Wires pass up the middle of a robot's base joint, and a fixed tube must keep them apart from the gears and grease that turn round them. Its foot is pressed into a 42 mm bore that ends 24 mm up, with a recess 49 mm across and 3 mm deep at the bottom face, which is the datum. A gear runs on two 40 × 52 × 7 mm ball bearings between 64 and 94 mm and pushes sideways with 600 N at about 90 mm, while a 40 mm shaft seal in the turning housing sits at 98 to 104 mm. The wire bundle is 14 mm thick, twists by 170° each way and needs at least 25 mm of clear width inside a plastic lining 2 mm thick. Plan for 400 a year.

The tube is an axle as well as a duct, so it is turned from C45 tube and ground where the press fit, bearings and seal sit. It is 110 mm long, which carries the seal land past the seal.

A 34 mm bore leaves 30 mm inside the lining. The wall is then 3 mm under the bearings. Held at its foot, the tube bends under 600 N × 66 mm = 40 N m, only about 10 MPa, and moves some 0.003 mm at the gear.

The foot is 0.05 mm oversize for the press fit, with a 48 mm collar that stops it in the recess. Above it the diameter drops to 41.8 mm, so the tube slides through freely until the last 21 mm. At 64 mm it steps down to 40 mm, which gives the lower bearing its shoulder; a circlip groove at 94 mm holds the upper one. Both ends of the bore are chamfered for the lining.

CAD program (CadQuery, mm):

```python
"""Cable tube."""

import cadquery as cq

SNUG = 0.011

RV1_BORE = 42
LAND_Z0 = 24
PLANET_Z = 64
PLANET_T = 8
IDLER_Z = (PLANET_Z, PLANET_Z + PLANET_T + 1, 85, 94)
TUBE_D = 40
TUBE_BORE = 34
TUBE_LENGTH = 110

TUBE_SEAT = TUBE_D + SNUG
TUBE_CLIP = (37.5, 1.75)  # DIN 471 for a 40 shaft: groove, thickness
# (diameter, z)
CABLE_TUBE_PROFILE = [
    (TUBE_BORE, 0),
    (RV1_BORE + 6, 0),
    (RV1_BORE + 6, 3),
    (RV1_BORE + 0.05, 3),
    (RV1_BORE + 0.05, LAND_Z0),
    (RV1_BORE - 0.2, LAND_Z0 + 1),
    (RV1_BORE - 0.2, IDLER_Z[0]),
    (TUBE_SEAT, IDLER_Z[0]),
    (TUBE_SEAT, IDLER_Z[3]),
    (TUBE_CLIP[0], IDLER_Z[3]),
    (TUBE_CLIP[0], IDLER_Z[3] + 1.85),
    (TUBE_SEAT, IDLER_Z[3] + 1.85),
    (TUBE_SEAT, TUBE_LENGTH),
    (TUBE_BORE, TUBE_LENGTH),
]

result = (
    cq.Workplane("XZ")
    .polyline([(d / 2, z) for d, z in CABLE_TUBE_PROFILE])
    .close()
    .revolve(360, (0, 0, 0), (0, 1, 0))
    .faces("<Z").edges(cq.selectors.RadiusNthSelector(0)).chamfer(1.5)
    .faces("<Z").edges(cq.selectors.RadiusNthSelector(-1)).chamfer(0.5)
    .faces(">Z").edges().chamfer(1)
)
```
